A robot's waist works over ±170°. This part turns with the waist and must hit a fixed pin before ±175°, at either end.

- Datum: the waist axis, and the underside of the reducer's flange as zero, measured downward.
- The flange has M5 screws on a 132 mm circle, every 30° from 15° on; longer ones may be used.
- The pin's tip is 10 mm across, centred 66 mm from the axis. It reaches up to 6 mm below the flange. At mid-travel it stands at 270°.
- Room: radii 57.5 to 74 mm, down to a floor at 14 mm.
- The drive pushes with 6 kN. In a crash the pin yields at up to 19 kN; this part must not.
- Grease, no water. 400 a year.

The pin is meant to give way, so this part must stay rigid at 19 kN. I take 42CrMo4 hardened to 38 HRC, with the blank cut from plate and the step milled.

It is a half ring, 58.5 to 73 mm in radius and 5 mm thick, with a blade at 90°. The pin ends at 6 mm, so it sweeps under the ring with 1 mm to spare. Six M5 screws hold the ring, countersunk flush for the same reason. In shear they bear about 6 × 14.2 mm² × 620 MPa = 53 kN.

The blade is 10 mm wide and reaches 12 mm down, 2 mm above the floor. It overlaps the pin by 6 mm. Blade and pin meet when their centres are 10 mm apart at 66 mm radius, which is 8.7° short of half a turn: ±171.3°.

The pin leans away as it gives, and so bears on the blade's lower edge, 7 mm below the root. There, 19 kN × 7 mm over 14.5 × 10²/6 mm³ gives about 550 MPa; at 38 HRC the steel yields near 1000 MPa. A 1 mm radius eases that corner.

CAD program (build123d, mm):

```python
"""Waist dog. z points up from the robot's foot, and the underside of the reducer's flange lies at z = 196. Hardened to 38 HRC. Its blade meets the stop pin 1.3 degrees past either limit of the waist; a second dog, on the reducer's other screws, halves the range."""

import math
from typing import NamedTuple
from build123d import *

HOME = Location()
CUT, KEEP = Mode.SUBTRACT, Mode.INTERSECT
WAYS = {"+x": (1, 0, 0), "-x": (-1, 0, 0), "+y": (0, 1, 0), "-y": (0, -1, 0), "+z": (0, 0, 1), "-z": (0, 0, -1)}
PITCH = {3: 0.5, 4: 0.7, 5: 0.8, 6: 1, 8: 1.25, 10: 1.5, 12: 1.75}
CLEAR = {3: 3.4, 4: 4.5, 5: 5.5, 6: 6.6, 8: 9, 10: 11, 12: 13.5}
COUNTERBORE = {3: 6.5, 4: 8, 5: 10, 6: 11, 8: 14, 10: 18, 12: 24}
SUNK_HEAD = 2.24  # ISO 10642: head diameter over thread diameter


class Screws(NamedTuple):
    """A set of screws of class 10.9, fitted with thread locker. Each seat lies under a head, with z pointing out; grip is what they pass before their thread."""
    d: int
    length: float
    grip: float
    seats: list
    standard: str = "ISO4762"

    @property
    def mouths(self):
        return [seat * Pos(0, 0, -self.grip) for seat in self.seats]

    @property
    def tapped(self):
        return math.ceil(2 * (self.length - self.grip + 1.5 * PITCH[self.d])) / 2

    def moved(self, place):
        return self._replace(seats=[place * seat for seat in self.seats])


def spots(way, level, at=((0, 0),)):
    """Places that face that way, at that level along its axis; at holds their other two coordinates."""
    k = "xyz".index(way[1])
    return [Location(Plane((*p[:k], level, *p[k:]), (0, 1, 0) if k == 0 else (1, 0, 0), WAYS[way])) for p in at]


def spot(way, level, *at):
    return spots(way, level, [at or (0, 0)])[0]


def ring(pcd, count, start=0, about=(0, 0)):
    turns = [math.radians(start + 360 * k / count) for k in range(count)]
    return [(about[0] + pcd / 2 * math.cos(t), about[1] + pcd / 2 * math.sin(t)) for t in turns]


def polar(r, angle, about=(0, 0)):
    return ring(2 * r, 1, angle, about)[0]


def pointing(place, direction):
    """The direction, given in the place's own axes, as seen from outside."""
    return (place * Pos(*direction)).position - place.position


def outline(*corners):
    """A polygon; a third number at a corner is its radius."""
    with BuildSketch() as sketch:
        with BuildLine():
            Polyline(*[c[:2] for c in corners], close=True)
        make_face()
        for corner in corners:
            if len(corner) > 2 and corner[2]:
                fillet(sketch.vertices().sort_by_distance((*corner[:2], 0))[0], corner[2])
    return sketch.sketch


def mirrored(*corners):
    """The polygon whose right half these corners are."""
    return outline(*corners, *[(-c[0], *c[1:]) for c in reversed(corners) if c[0]])


def sector(inner, outer, start, end):
    """Part of a ring, between two angles."""
    with BuildSketch() as sketch:
        with BuildLine():
            for r in (inner, outer):
                CenterArc((0, 0), r, start, end - start)
            for angle in (start, end):
                Line(polar(inner, angle), polar(outer, angle))
        make_face()
    return sketch.sketch


def laid(sketch, axis, level):
    """The sketch, set across the axis: its coordinates are (y, z), (x, z) or (x, y)."""
    return {"x": Plane.YZ.offset(level), "y": Plane.XZ.offset(-level), "z": Plane.XY.offset(level)}[axis] * sketch


def slab(sketch, axis, start, end, mode=Mode.ADD, frame=HOME):
    """Extrudes the sketch along the axis, from start to end."""
    extrude(frame * laid(sketch, axis, start), amount=end - start, dir=pointing(frame, WAYS["+" + axis]), mode=mode)


def spun(*corners, mode=Mode.ADD):
    """Revolves the profile (radius, z) about z."""
    revolve(laid(outline(*corners), "y", 0), Axis.Z, mode=mode)


def sink(places, *profile):
    """Cuts a round hole of that profile (radius, z) at each place."""
    with BuildPart(mode=Mode.PRIVATE) as cutter:
        spun((0, profile[0][1]), *profile, (0, profile[-1][1]))
    add([place * cutter.part for place in places], mode=CUT)


def clear(screws, sunk=0):
    """Clearance holes through the grip; a counterbore that runs so far out from the seat, or the head's countersink."""
    r, head = CLEAR[screws.d] / 2, SUNK_HEAD * screws.d / 2
    if screws.standard == "ISO10642":
        mouth = [(head, sunk)] * bool(sunk) + [(head, 0), (r, r - head)]
    else:
        mouth = [(COUNTERBORE[screws.d] / 2, sunk), (COUNTERBORE[screws.d] / 2, 0)] * bool(sunk) + [(r, 0)]
    sink(screws.seats, *mouth, (r, -screws.grip))


class Gear(NamedTuple):
    """Sealed strain wave unit with its own crossed roller bearing; where a belt drives it, its input runs on bearings of its own.
    Its output face is z = 0; the other levels are depths under it."""
    series: str
    size: int
    ratio: int
    rated: float  # N m, for its full life at 2000 rpm
    continuous: float  # N m, the limit for the average torque
    peak: float
    od: float
    flange: tuple
    pcd: float
    count: int
    screw: int
    body: float
    proud: float
    length: float
    out_d: float
    out_pcd: float
    out_count: int
    out_screw: int
    shaft: float
    hollow: float
    dowels: tuple  # their holes in the output: diameter, circle and count
    grams: tuple  # housing, output, input

    @property
    def cup(self):
        """The flexspline's radius, and the level of its mouth."""
        return min(1.25 * self.size, self.out_d / 2 - 1), (11 if self.hollow else 3.5) - self.length


WAIST_GEAR = Gear("high-torque", 32, 80, 153, 217, 395, 147, (14, 25), 132, 12, 5, 115, 4, 57.5, 97, 72, 12, 5, 48, 36, (6, 72, 2), (2660, 1040, 660))


def flange_screws(gear, place, length, from_behind=False):
    way, level = ("-z", -gear.flange[1]) if from_behind else ("+z", -gear.flange[0])
    return Screws(gear.screw, length, gear.flange[1] - gear.flange[0], spots(way, level, ring(gear.pcd, gear.count, 180 / gear.count))).moved(place)


WAIST_OUT_Z = 182
WAIST_GEAR_AT = spot("-z", WAIST_OUT_Z)
DOG_R, DOG_HALF_ANGLE, DOG_T, DOG_BLADE, DOG_ROOT_R = (58.5, 73), 83, 5, (10, 7), 1
WAIST_FLANGE_SCREWS = flange_screws(WAIST_GEAR, WAIST_GEAR_AT, 20)
DOG_TOP = WAIST_OUT_Z + WAIST_GEAR.flange[0]
DOG_UNDER = [seat for seat in WAIST_FLANGE_SCREWS.seats if seat.position.Y > 0]  # six of the reducer's screws pass through the dog, and bear 53 kN in shear
DOG_SCREWS = Screws(5, WAIST_FLANGE_SCREWS.length + DOG_T, WAIST_FLANGE_SCREWS.grip + DOG_T, [seat * Pos(0, 0, DOG_T) for seat in DOG_UNDER], "ISO10642")


def dog_plan():
    with BuildSketch() as plan:
        add(sector(*DOG_R, 90 - DOG_HALF_ANGLE, 90 + DOG_HALF_ANGLE))
        fillet(plan.vertices(), 3)
    return plan.sketch


half, seat = DOG_BLADE[0] / 2, DOG_TOP - DOG_T
with BuildPart() as dog:
    slab(mirrored((DOG_R[1], DOG_TOP), (DOG_R[1], seat), (half, seat, DOG_ROOT_R), (half, seat - DOG_BLADE[1])), "y", 0, DOG_R[1] + 1)
    slab(dog_plan(), "z", seat - DOG_BLADE[1], DOG_TOP, KEEP)
    clear(DOG_SCREWS)

result = dog.part
```
